- It gives a castor's stem a thread in the thin floor of a steel foot tube.
- Datum: the centre of the castor's seat, on the tube's underside.
- Foot tube: mild steel, 4 mm wall, 52 mm high inside, with a 19 mm hole through its floor at the datum.
- Castor: M10 stem, 25 mm long, entering from below. Its 44 mm plate must seat flat on the underside, so nothing may stand proud there.
- Load: 750 N up at the wheel, which trails 38 mm from the stem. The plate rocks on a flat 17 mm wide, so the stem is pulled with 750 × (38 − 8.5) / 8.5 = 2.6 kN.
- Wet and oily floors; the castor may be replaced in service.
- 200 a year, two for each machine.

A thread tapped in the 4 mm wall would have fewer than three turns (4 / 1.5 = 2.7), which is little for a stem that the wheel keeps rocking. A bush turned from S235 bar gives the stem its full 25 mm, and can be welded to the tube.

It is 28 mm long, so the stem does not reach its end, and 18.9 mm in diameter, which drops into the 19 mm hole with 0.1 mm of play. A 1 mm chamfer leads it in.

The lower edge has a 3 mm chamfer. The weld fills this groove and is then dressed flush, so the castor's plate still seats flat. A weld 3 mm deep round 19 mm carries the pull at 2,600 / (π × 19 × 3) = 15 MPa.

The M10 thread is tapped after welding, because the heat would distort a finished one. The bush is powder-coated together with the tube, with its thread plugged, because powder on the flanks would keep the stem out.

CAD program (FreeCAD, mm):

```python
"""Castor bush."""

import FreeCAD as App
import Part
from FreeCAD import Vector

LEAD_IN = 1  # chamfer of what is pushed into a seat
STEM_D = 10
BUSH_D = 19
BUSH_L = 28
BUSH_PLAY = 0.1
BUSH_WELD = 3


def turned(*outline):
    """A body of revolution about z, from the (radius, z) corners of its half section."""
    points = [Vector(r, 0, z) for r, z in outline]
    face = Part.Face(Part.makePolygon(points + points[:1]))
    return face.revolve(Vector(0, 0, 0), Vector(0, 0, 1), 360)


def make_castor_bush():
    """Tapped M10 for the castor's stem. The weld fills its lower chamfer and is dressed flush with the foot tube."""
    r, bore = (BUSH_D - BUSH_PLAY) / 2, STEM_D / 2
    return turned((bore, 0), (r - BUSH_WELD, 0), (r, BUSH_WELD), (r, BUSH_L - LEAD_IN), (r - LEAD_IN, BUSH_L), (bore, BUSH_L))


result = make_castor_bush()
Part.show(result)
```
